- Closes the long open stretch of a wire slot in a table's base, between a switch plate and the end plate, 146.8 mm apart.
- The slot's mouth is 9.2 mm wide for the first 0.65 mm of depth. It then widens to 10 mm at a shelf 1.7 mm deep.
- It keeps dirt out of the slot. Fitters open it by hand to shift or change the switch, and close it again.
- Nothing may stand out from the base's side.
- Some oil and dust; 300 a year.
- The switch can be moved by a few millimetres, so the length is settled at assembly.

It has to hold without screws and come out with a fingernail, so I let the material do the work. A plain rubber strip 10 mm wide is squeezed through the 9.2 mm mouth and spreads again in the wider part behind. NBR stands the oil.

At 1.5 mm thick it lies on the shelf and ends 0.2 mm below the base's side. The cut length is 146.2 mm, which leaves 0.3 mm at each end.

A rectangular section can be bought as stock strip. The fitter cuts it once the switch is set, and no mould is needed.

CAD program (OpenSCAD, mm):

```openscad
// Home strip.

$fn = 96;

BASE_L = 203.2;
BASE_Z = 62.0;
SLOT_Y = 11.2;
// rubber strips are pushed into a dovetail, whose mouth squeezes them
STRIP_W = 10.0;
STRIP_T = 1.5;
STRIP_GAP = 0.3;
DOVETAIL_T = 1.7;
END_PLATE_Z = BASE_Z + BASE_L;
SWITCH_PLATE_END = 11.0;
STATION_Z = 107.4;

// The strip covers the slot between its switch plate and the end plate.
HOME_STRIP_L = END_PLATE_Z - (STATION_Z + SWITCH_PLATE_END) - 2 * STRIP_GAP;

translate([-DOVETAIL_T, SLOT_Y - STRIP_W / 2, -HOME_STRIP_L / 2])
    cube([STRIP_T, STRIP_W, HOME_STRIP_L]);
```
